The electronics of a picking cart lie under a load deck, and this cover closes them from above and from the sides. It must come off while the shelf rack stands. Datum is the deck's top at the rack's middle, with the nose forward. The shells below end 72 mm down and are about 517 mm wide there; their nose reaches 314 mm ahead at that height, and has a 346 mm radius, with 116 mm corners. Two rails, 56 mm wide, stand on the deck 115 mm from the middle, from 200 mm ahead to 384 mm behind, and rack pipes run 17 mm up. A tail cover begins 400 mm behind. Ahead of 130 mm forward, a scanner needs everything lower than 35 mm down left open. The deck has six M4 threads; eight shell screws below must stay within a driver's reach. A loudspeaker sits under one rear corner. We build 300 a year.

A skin over 700 mm long, at 300 a year, does not pay for an injection mould. I vacuum form it in 3 mm ABS, with 1.5 degrees of draft and a 6 mm edge radius, and rout the openings afterwards.

The cover lies on the deck, so its top is 3 mm up and passes 14 mm below the rack's pipes. It comes off toward the nose. For that, the two slots for the rails are open at the rear edge. They are 62 mm wide, which leaves 3 mm on each side of a rail.

Round the nose the skirt is cut off 35 mm below the deck's top, as far back as the scanner needs.

The six M4 screws have 5.5 mm holes, so that the plastic can grow with warmth. Eight 9 mm holes let a driver through to the shell screws, and let warm air out. Seven small holes over the loudspeaker let the sound out.

CAD program (FreeCAD, mm):

```python
"""Top cover.

The origin lies on the floor under the rack's middle, 267 below the deck's top. The nose points to -y.
"""

import math

import FreeCAD as App
import Part
from FreeCAD import Vector

SIDES = (1, -1)  # +x first
CLEAR = {3: 3.4, 4: 4.5, 5: 5.5, 6: 6.6, 8: 9, 12: 13.5}  # ISO 273 medium clearance holes


def both(*points):
    """Each point and its mirror image across the middle plane."""
    return [(side * x, *rest) for x, *rest in points for side in SIDES]


def polar(radius, *angles):
    return [(radius * math.cos(math.radians(a)), radius * math.sin(math.radians(a))) for a in angles]


def spread(offsets, places):
    return [(x + u, y + v) for x, y in places for u, v in offsets]


HALF_WIDTH = 262  # at the lower edge of the shells
NOSE = (-318, 350, 120, -1)  # tip, radius of the end, radius of its corners, the way it points
TAIL = (496, 700, 80, 1)
DRAFT = 1.5
WALL = 3
EDGE_R = 6
SHELL_Z = 57
COVER_Z, COVER_TOP = 196, 270
SEAM_GAP = 1
COVER_SEAM_Y = 400  # the top cover slides off forward, the tail cover aft, with rack and mast in place
FLANGE_SCREW_INSET = 23
SLOT_TOP, SLOT_END_Y = 232, -130  # the laser scanner looks out here


def on_outline(end, angle, inset):
    """The point of that end, so far inside the shell, where the outline has turned by angle from the tip."""
    tip, big, small, way = end
    a, joint = math.radians(angle), math.asin((HALF_WIDTH - small) / (big - small))
    hub = (big - small) * math.sin(min(a, joint)), (big - small) * math.cos(min(a, joint))
    return hub[0] + (small - inset) * math.sin(a), tip + way * (hub[1] + (small - inset) * math.cos(a) - big)


def lean(z):
    """How far the draft has drawn the skin in at this height."""
    return (z - SHELL_Z) * math.tan(math.radians(DRAFT))


def round_end(end, angles, side_y, inset):
    """Screw places round one end, and one on each straight side."""
    return both(*[tuple(round(v) for v in on_outline(end, a, inset)) for a in angles], (HALF_WIDTH - inset, side_y))


NOSE_SCREWS = round_end(NOSE, (30, 80), 50, FLANGE_SCREW_INSET)
TAIL_SCREWS = round_end(TAIL, (10, 60), 130, FLANGE_SCREW_INSET)
DRIVER_HOLE = 9  # through covers and deck, for the screws below them
TOP_COVER_SCREWS = both((60, -280), (232, -100), (232, 300))
SPEAKER_AT = (-180, 330)
BASE_BEARER_X = 115
ADAPTER_Y = -200
ADAPTER_L = 584
ADAPTER_W = 56


def end_arcs(end, inset, z):
    """The three arcs round one end of the base, counterclockwise."""
    _, big, small, way = end
    joint = math.degrees(math.asin((HALF_WIDTH - small) / (big - small)))
    corner = [on_outline(end, a, inset) for a in (90, (90 + joint) / 2, joint)]
    first = [Vector(way * x, y, z) for x, y in corner]
    last = [Vector(-way * x, y, z) for x, y in corner]
    tip = Vector(*on_outline(end, 0, inset), z)
    return [
        Part.Arc(first[0], first[1], first[2]),
        Part.Arc(first[2], tip, last[2]),
        Part.Arc(last[2], last[1], last[0]),
    ]


def plan(inset, z):
    """The base seen from above, so far inside the shell's lower edge."""
    x = HALF_WIDTH - inset
    nose_y, tail_y = on_outline(NOSE, 90, inset)[1], on_outline(TAIL, 90, inset)[1]
    right = Part.LineSegment(Vector(x, nose_y, z), Vector(x, tail_y, z))
    left = Part.LineSegment(Vector(-x, tail_y, z), Vector(-x, nose_y, z))
    outline = end_arcs(NOSE, inset, z) + [right] + end_arcs(TAIL, inset, z) + [left]
    return Part.Wire([curve.toShape() for curve in outline])


def tub(bottom, top, inset, edge):
    """The solid skin between two heights, with draft and a rounded upper edge."""
    skin = Part.makeLoft([plan(inset + lean(bottom), bottom), plan(inset + lean(top), top)], True, True)
    return skin.makeFillet(edge, [e for e in skin.Edges if e.CenterOfMass.z > top - 0.01])


def holes(places, d):
    return [Part.makeCylinder(d / 2, WALL + 2, Vector(x, y, COVER_TOP - WALL - 1)) for x, y in places]


def rail_slots():
    """Where the adapter rails reach the deck; they are open toward the tail."""
    slots = []
    width = ADAPTER_W + 6
    for x, y in both((BASE_BEARER_X, ADAPTER_Y - 4)):
        slot = Part.makeBox(width, ADAPTER_L + 40, WALL + 2, Vector(x - width / 2, y, COVER_TOP - WALL - 1))
        slots.append(slot.makeFillet(8.5, [e for e in slot.Edges if e.BoundBox.ZLength > 1]))
    return slots


SPEAKER_HOLES = [SPEAKER_AT, *spread(polar(12, *range(0, 360, 60)), [SPEAKER_AT])]

cover = tub(COVER_Z, COVER_TOP, 0, EDGE_R)
cover = cover.cut(tub(COVER_Z - 1, COVER_TOP - WALL, WALL, EDGE_R - WALL))

openings = rail_slots()
openings += holes(TOP_COVER_SCREWS + SPEAKER_HOLES, CLEAR[5])
openings += holes(NOSE_SCREWS + TAIL_SCREWS, DRIVER_HOLE)  # warm air leaves here as well
cover = cover.cut(openings)

aft = Part.makeBox(
    3 * HALF_WIDTH, HALF_WIDTH, COVER_TOP, Vector(-1.5 * HALF_WIDTH, COVER_SEAM_Y - SEAM_GAP / 2, SHELL_Z)
)
cover = cover.cut(aft)

# the scanner's slot
scanner_slot = Part.makeBox(
    3 * HALF_WIDTH, HALF_WIDTH, SLOT_TOP - SHELL_Z, Vector(-1.5 * HALF_WIDTH, SLOT_END_Y - HALF_WIDTH, SHELL_Z)
)
cover = cover.cut(scanner_slot)

result = cover
Part.show(result)
```
